- Holds the two charging bars of an indoor delivery robot in a window low in its skirt, and insulates them from each other and from the frame.
- Datum: the middle of the plane on which the bars' backs lie; x level, y up, z toward the dock.
- Bars: 64 x 12 x 3 mm, lying along x at y = ±9, each with M3 screws at x = ±22.
- Round each screw a metal sleeve passes through from behind: neck 6 mm across and 2.6 mm long, then a flange 9 mm across. Bar and sleeve must clamp metal on metal.
- Cable lugs and nuts sit behind the sleeves.
- A steel bracket stands behind at z = -14, with 3.9 mm holes at x = ±42, y = 0.
- The skirt's window is 101 x 39 mm.
- 24 V, 6 A for hours, unattended; a poor contact may run warm. Spring contacts push from the front.
- 2,000 a year.

A poor contact can heat up with nobody near, so the plastic is a flame-retardant PC-ABS, V0. It is injection moulded as a shallow cup, 100 x 38 mm, which leaves at least 0.5 mm all round in the window.

The cup is 14 mm deep, so its open back meets the bracket while lugs and nuts have room inside. Walls and front are 2.5 mm. The sleeves' necks are 2.6 mm, so they stand 0.1 mm proud and the screws clamp metal, not plastic that would creep. The four holes are 6.2 mm for the 6 mm necks.

Two bosses at x = ±42, 7 mm across, take tapping screws from the bracket's side in 2.9 mm cores. They stand clear of the bars, which end at x = ±32.

The mould parts at the open back. Sides and pocket have 1 degree of draft, and the front edge is rounded by 1.5 mm.

The part in build123d (millimetres):

```python
"""Contact block."""

import math
from build123d import *

DRAFT = 0.6
CONTACT_PITCH = 18
CONTACT_W = 100
CONTACT_H = 38
CONTACT_DEPTH = 14
CONTACT_WALL = 2.5
CONTACT_SCREW_Y = 42
BAR_HOLES = 44
SLEEVE_D = 6
SIDES = (-1, 1)


def tan(degrees):
    return math.tan(math.radians(degrees))


def peg(at, way, d, length, draft=0.0):
    """A round boss or core pin, d across at its start, that widens by its draft."""
    plane = Plane(at, z_dir=way)
    return Solid.make_cone(d / 2, d / 2 + length * tan(draft), length, plane) if draft else Solid.make_cylinder(d / 2, length, plane)


def drill(points, d, plane=Plane.XY, depth=20):
    """Holes in the part that is being built, reaching depth to both sides of the plane."""
    with Locations(*[plane.location * Pos(*p) for p in points]):
        Cylinder(d / 2, 2 * depth, mode=Mode.SUBTRACT)


BAR_SCREWS = [(a * BAR_HOLES / 2, b * CONTACT_PITCH / 2) for a in SIDES for b in SIDES]
BLOCK_SCREWS = [(s * CONTACT_SCREW_Y, 0) for s in SIDES]

with BuildPart() as block:
    with BuildSketch(Plane.XY.offset(-CONTACT_DEPTH)):
        RectangleRounded(CONTACT_W, CONTACT_H, 5)
    extrude(amount=CONTACT_DEPTH, taper=1)
    fillet(block.edges().group_by(Axis.Z)[-1], 1.5)
    with BuildSketch(Plane.XY.offset(-CONTACT_DEPTH)):
        RectangleRounded(CONTACT_W - 2 * CONTACT_WALL, CONTACT_H - 2 * CONTACT_WALL, 2.5)
    extrude(amount=CONTACT_DEPTH - CONTACT_WALL, taper=1, mode=Mode.SUBTRACT)
    for at in BLOCK_SCREWS:
        add(peg((*at, -CONTACT_DEPTH), (0, 0, 1), 7, CONTACT_DEPTH - 2, DRAFT))
        add(peg((*at, -CONTACT_DEPTH), (0, 0, 1), 2.9, CONTACT_DEPTH - CONTACT_WALL, -DRAFT), mode=Mode.SUBTRACT)
    drill(BAR_SCREWS, SLEEVE_D + 0.2)

result = block.part
```
